At the head of a lamp column a part closes the end, holds six upper lamp holders and carries a camera mount. It also earths the mount and the metal cap above.

From the column's axis, in mm:

- Column: aluminium, 192 diameter, with six M5 screw ports on an 88 radius, the first at 0 degrees. The part may not stand out past it.
- Lamp holders below: on a 76 radius, at 30 degrees and every 60 after. Each has a 9.6 spigot that passes through and two M3 threads 20 apart, at right angles to the radius.
- Camera mount above: 70 flange, three M3 screws from above on a 30.5 radius, the first at 0 degrees.
- Leads pass at the axis and at 48 either side, in grommets for 20 holes.
- M4 earth stud at (−30, 52).
- Load: 90 N sideways, 50 above the part.
- UV-C light, warmth.
- 200 a year.

Earthing comes first: the part must conduct to column and camera mount through its faces, so it is bare aluminium with no coating. Sheet 5052 resists corrosion without one. A 3 mm disc of 192 mm, the column's own diameter, is laser cut with all its plain holes in one go.

The camera mount's three M3 holes are drilled and tapped, since a nut below would be out of reach once the column is on. In 3 mm they have six turns. The sideways push makes 90 × 50 = 4.5 N m. Taken over the flange's edge, that is about 60 N on the most loaded screw, which the thread bears easily.

The holders' spigots pass through 10 mm holes, 0.2 mm clear all round, which place them. Their screws have 3.4 mm holes, and the column's screws 5.5 mm. Around the latter 5.25 mm of metal is left to the rim.

The model, in build123d:

```python
"""Lamp plate."""

from functools import cache
from build123d import *

THICK = 3
COLUMN_D = 192
LAMPS = 6
LAMP_R = 76
PORT_R = 88
HOLDER_SCREWS = 20
STEM_SCREW_R = 30.5
RISER_R = 48
WIRE_HOLE = 10
HEAD_EARTH = (-30, 52)
WAY_D = 20
CLEAR = {3: 3.4, 4: 4.5, 5: 5.5, 6: 6.6}  # ISO 273 clearance holes
UP = (Align.CENTER, Align.CENTER, Align.MIN)
SIGNS = (-1, 1)
LAMP_START = 180 / LAMPS
RISERS = [(s * RISER_R, 0) for s in SIGNS]
PLATE_WAYS = [*RISERS, (0, 0)]


@cache
def make_lamp_plate():
    with BuildPart() as plate:
        Cylinder(COLUMN_D / 2, THICK, align=UP)
        with PolarLocations(PORT_R, LAMPS):
            Hole(CLEAR[5] / 2)
        with Locations(PLATE_WAYS):
            Hole(WAY_D / 2)
        with PolarLocations(LAMP_R, LAMPS, LAMP_START):
            Hole(WIRE_HOLE / 2)
            with GridLocations(0, HOLDER_SCREWS, 1, 2):
                Hole(CLEAR[3] / 2)
        with PolarLocations(STEM_SCREW_R, 3):
            Hole(3 / 2)  # M3
        with Locations(HEAD_EARTH):
            Hole(4 / 2)
    return plate.part


result = make_lamp_plate()
```
